Hold down the free front end of a robot's battery, yet let the battery slide out backward for service without this part being removed.

Datum: chassis top, on the battery's centre line, at the middle of this part.

- The battery is 170 mm wide and weighs 5.8 kg. It sits in a sled 174 mm wide, and its top is at 111.5 mm.
- A foam pad, 110 mm across the battery and 36 mm along it, is bonded under this part. It is 6 mm thick when free and should be squeezed to 4.
- The chassis has four M4 threads, at 100 mm to each side and 11 mm before and behind the datum.
- The deck's underside is at 151 mm.
- Jolts at sills: 57 N upward through the pad.
- Dry inside the base; 200 a year.

A bridge over the battery leaves the way to the back clear. I laser cut it from 1.5 mm DC01 and bend it four times, feet first and then legs, and zinc plate it.

Its underside is at 111.5 + 4 = 115.5 mm, which squeezes the pad by a third. The legs stand 175 mm apart inside, 0.5 mm clear of the sled on each side, so they also guide it. The top, at 117 mm, stays far below the deck.

The strip is 40 mm wide, which takes the pad and puts two screws in each foot. As a simple beam, the bridge sees 57 / 2 × 60 = 1.7 N m. On 40 × 1.5² / 6 = 15 mm³ that is 114 MPa, below the 140 MPa at which this steel may start to yield, and the legs' stiffness lowers it further. The holes are 4.5 mm.

The part in CadQuery (millimetres):

```python
"""Battery clamp."""

import cadquery as cq

BRACKET_T, STEEL_R = 1.5, 1.5
BATTERY = (170, 220, 110)
TRAY_X = 87
CLAMP_W = 40
CLAMP_FOOT = 108
CLAMP_SCREW = (100, 11)
PAD_T = 4
CLEAR = {3: 3.4, 4: 4.5, 5: 5.5, 6: 6.6, 8: 9}  # ISO 273 clearance holes


def four(x, y, about=(0, 0)):
    return [(about[0] + i * x, about[1] + j * y) for j in (-1, 1) for i in (1, -1)]


CLAMP_H = BRACKET_T + BATTERY[2] + PAD_T

t = BRACKET_T
x, top = TRAY_X + 0.5, CLAMP_H + t  # inner face of the legs, upper face of the bridge

clamp = (
    cq.Workplane("XZ")
    .polyline([
        (-CLAMP_FOOT, 0), (-x, 0), (-x, CLAMP_H), (x, CLAMP_H), (x, 0), (CLAMP_FOOT, 0),
        (CLAMP_FOOT, t), (x + t, t), (x + t, top), (-x - t, top), (-x - t, t), (-CLAMP_FOOT, t),
    ])
    .close()
    .extrude(CLAMP_W / 2, both=True)
    # inside of the bends, then outside
    .edges("|Y exc (<X or >X or <Z or >Z)")
    .fillet(STEEL_R)
    .edges("(|Y and (<Z or >Z)) exc (<X or >X)")
    .fillet(STEEL_R + t)
    # screw holes in the feet
    .copyWorkplane(cq.Workplane("XY", origin=(0, 0, t)))
    .pushPoints(four(*CLAMP_SCREW))
    .hole(CLEAR[4])
)

result = clamp
```
